Seal for the seam between the body and top cover of a small racing drone.

- It lies in a ledge round the body's mouth. The ledge's inner edge is a circle of 41 mm radius, cut by four flats 36.2 mm from the centre; it is 2.4 mm wide and 1.35 mm deep.
- The cover's flat rim closes flush with the top of the ledge.
- Both faces are sintered nylon, uneven by a tenth or two.
- Keeps out dust and splashes (IP54), and survives repeated opening.
- Closing force no more than 30 N in all, so that thin walls aren't bowed.
- 300 a year.

The low closing force decides the material. A solid rubber ring squeezed enough to follow printed faces would push far harder, so this is soft closed-cell foam, cut flat on a laser without a tool.

It is 2 mm thick in a 1.35 mm ledge, a squeeze of 32 %, which takes up a few tenths of unevenness. At about 40 kPa on a strip 2 mm wide and 259 mm round, that is 0.04 x 518 = 21 N.

The 2 mm width leaves 0.2 mm on each side of the ledge, so the foam can be laid in without rucking. The outline follows the circle and the four flats in one closed ring, with no joint to leak.

The part in FreeCAD (millimetres):

```python
"""Canopy gasket."""

import FreeCAD as App
import Part
from FreeCAD import Vector

MOUTH_R, MOUTH_FLAT = 41, 36.2
CANOPY_END = MOUTH_FLAT
FIT = 0.2
GASKET_W = 2
GASKET_T = 2


def mouth(end, grow=0.0):
    """Plug of the body's mouth, GASKET_T thick, widened by grow: a circle with a flat on each flank, and one at end fore and aft."""
    x, y = MOUTH_FLAT + grow, end + grow
    disc = Part.makeCylinder(MOUTH_R + grow, GASKET_T)
    return disc.common(Part.makeBox(2 * x, 2 * y, GASKET_T, Vector(-x, -y, 0)))


end = CANOPY_END

result = mouth(end, FIT + GASKET_W).cut(mouth(end, FIT))
Part.show(result)
```
